- Carries one motor and one rotor shaft of a toy quadcopter, side by side, 12.6 mm apart for their gears.
- Datum: rotor axis, x outward, heights from the ground on which the drone stands.
- Below: a floor from z = 38.6 to 39.5, with holes of 6.5 mm at x = 0 and 9.1 mm at x = -12.6.
- Above: bosses press down at z = 41, (-16.3, ±7.3); 1.7 mm screws pass through there. The top shell has a hole of about 6.94 mm round the rotor axis at z = 50 to 51.
- Shaft: 2 mm, in two brass bushes 4 mm across and 2 mm long. The lower bush starts at z = 38.6; the propeller hub turns above z = 56.8.
- Motor: 7 mm can, shaft down, end face at z = 39.5, with a 4.6 mm pinion below. It gets hot.
- Loads: 2.2 mN m motor torque, 0.45 N lift.
- 400,000 a year.

Gear centres matter most, so motor seat and shaft tower are one ABS moulding. The motor's seat and the upper bush seat are cored from the same mould half. The lower bush seat, next to the gear, is cored from the other, so a mismatch of the halves shifts the gear centres. Interlocks must hold the halves within 0.05 mm, which costs about 0.04 mm of the teeth's 0.08 mm backlash.

A 1.5 mm plate lies on the floor and ends level with the bosses that clamp it. The tower rises to 56.5 mm, as high as the propeller allows, which sets the bushes 15.9 mm apart. Their seats are 3.97 mm, a light press. The tower is 6.2 mm at its top and drafted 1 degree. Three ribs bring it to 6.99 mm, so that the 6.94 mm hole grips and steadies it.

The motor stands on a shoulder round a 5 mm hole that lets the pinion through. The lowest 2.6 mm of the socket is bored 6.97 mm. Above that, three ribs stand 6.91 mm apart and spring the wall, so some grip remains when heat loosens the plain seat. A 1.2 mm web ties socket to tower.

The model, in CadQuery:

```python
"""Motor holder. Shaft tower and motor socket in one piece, so that the gears' centres hold"""

import math
import cadquery as cq

SEAM = 41
WALL = 0.9
POD_TOP = 51
CLEAR = 2.0
BOSS = 3.4
DECK = 38.6  # underside of the floor that carries the plate
DECK_TOP = DECK + WALL
EARS = [(-16.3, 7.3), (-16.3, -7.3)]
MODULE = 0.4
PINION_TEETH = 9
GEAR_TEETH = 54
CENTRES = MODULE * (PINION_TEETH + GEAR_TEETH) / 2
MOTOR_D = 7
GRIP = 0.03
MOTOR_SEAT = 2.6
MOTOR_BORE = MOTOR_D - GRIP
PINION_WAY = 5
BUSH_D = 4
BUSH_LONG = 2
TOWER_D, TOWER_TOP, TOWER_BORE, SOCKET_D, SOCKET_TOP = 6.2, 56.5, 2.9, 9.3, 44
TOWER_HOLE = TOWER_D + 0.7
CRUSH_D, CRUSH_GRIP, CRUSH_RAMP = 1, 0.09, 0.6  # crush ribs, three to a seat; their grip is on the diameter
BUSH_LEVELS = (DECK, TOWER_TOP - BUSH_LONG)


def post(at, root, tip, d, draft):
    """An upright round boss, pin or bore, d across at its tip and drafted toward its root."""
    height = abs(root - tip)
    start, toward = cq.Vector(*at, tip), cq.Vector(0, 0, root - tip)
    if draft:
        grow = height * math.tan(math.radians(draft))
        solid = cq.Solid.makeCone(d / 2, d / 2 + grow, height, start, toward)
    else:
        solid = cq.Solid.makeCylinder(d / 2, height, start, toward)
    return cq.Workplane(obj=solid)


def pad(at, size, root, tip, draft):
    """An upright rectangular pad, of that size at its tip and drafted toward its root."""
    grow = abs(root - tip) * math.tan(math.radians(draft))
    return (
        cq.Workplane("XY", origin=(*at, root))
        .rect(size[0] + 2 * grow, size[1] + 2 * grow)
        .workplane(offset=tip - root)
        .rect(*size)
        .loft(ruled=True)
    )


def crush_rib(root, tip, draft):
    """An upright round rib, with a ramp above its tip that leads the mating piece in."""
    ramp = cq.Solid.makeCone(CRUSH_D / 2, 0.1, CRUSH_RAMP, cq.Vector(0, 0, tip), cq.Vector(0, 0, 1))
    return post((0, 0), root, tip, CRUSH_D, draft).union(cq.Workplane(obj=ramp))


tower_rib = crush_rib(SEAM, POD_TOP - 0.2, 0.5)
socket_rib = crush_rib(DECK_TOP + MOTOR_SEAT, SOCKET_TOP - CRUSH_RAMP - 0.1, 0)

floor = SEAM - DECK_TOP
holder = (
    cq.Workplane("XY", origin=(0, 0, DECK_TOP))
    .circle(TOWER_D / 2 + 1)
    .extrude(floor)
    .moveTo(-CENTRES / 2, 0)
    .rect(CENTRES, 5)
    .extrude(floor)
    .moveTo(-CENTRES, 0)
    .circle(SOCKET_D / 2 + 0.5)
    .extrude(floor)
)
for x, y in EARS:
    reach = math.hypot(x + CENTRES, y)
    angle = math.degrees(math.atan2(y, x + CENTRES))
    holder = (
        holder.moveTo((x - CENTRES) / 2, y / 2)
        .slot2D(reach + BOSS + 0.8, BOSS + 0.8, angle)
        .extrude(floor)
    )

holder = (
    holder.union(post((0, 0), SEAM, TOWER_TOP, TOWER_D, 1))
    .union(post((0, 0), DECK_TOP, DECK, TOWER_D + 0.1, 0))
    .union(post((-CENTRES, 0), SEAM, SOCKET_TOP, SOCKET_D, 1))
    .union(post((-CENTRES, 0), DECK_TOP, DECK, SOCKET_D - 0.4, 0))
    .union(pad((-CENTRES / 2 + 0.75, 0), (CENTRES - 5.5, WALL + 0.3), SEAM, SOCKET_TOP - 0.5, 1))
)

holder = (
    holder.cut(post((0, 0), DECK, BUSH_LEVELS[1], TOWER_BORE, 0.5))
    .cut(post((-CENTRES, 0), SOCKET_TOP, DECK_TOP, MOTOR_BORE, 0))
    .cut(post((-CENTRES, 0), SOCKET_TOP, DECK_TOP + MOTOR_SEAT, MOTOR_D + 0.1, 1))
    .cut(post((-CENTRES, 0), DECK, SEAM, PINION_WAY, 0))
)
for z in BUSH_LEVELS:
    holder = holder.cut(post((0, 0), z, z + BUSH_LONG, BUSH_D - GRIP, 0))
for ear in EARS:
    holder = holder.cut(post(ear, DECK, SEAM, CLEAR, 0))

holder = (
    holder.edges(
        cq.selectors.BoxSelector(
            (-CENTRES - 0.1, -0.1, SOCKET_TOP - 0.1), (-CENTRES + 0.1, 0.1, SOCKET_TOP + 0.1)
        )
    )
    .edges(cq.selectors.RadiusNthSelector(0))
    .chamfer(0.3)
)

# three ribs steady the tower in the upper shell's opening
holder = holder.union(
    cq.Workplane("XY")
    .polarArray((TOWER_HOLE + CRUSH_GRIP - CRUSH_D) / 2, 0, 360, 3)
    .eachpoint(lambda loc: tower_rib.val().moved(loc), useLocalCoordinates=True)
)
# three more spring the socket's wall, and keep their grip on a hot motor
holder = holder.union(
    cq.Workplane("XY", origin=(-CENTRES, 0, 0))
    .polarArray((MOTOR_D - CRUSH_GRIP + CRUSH_D) / 2, 60, 360, 3)
    .eachpoint(lambda loc: socket_rib.val().moved(loc), useLocalCoordinates=True)
)

result = holder
```
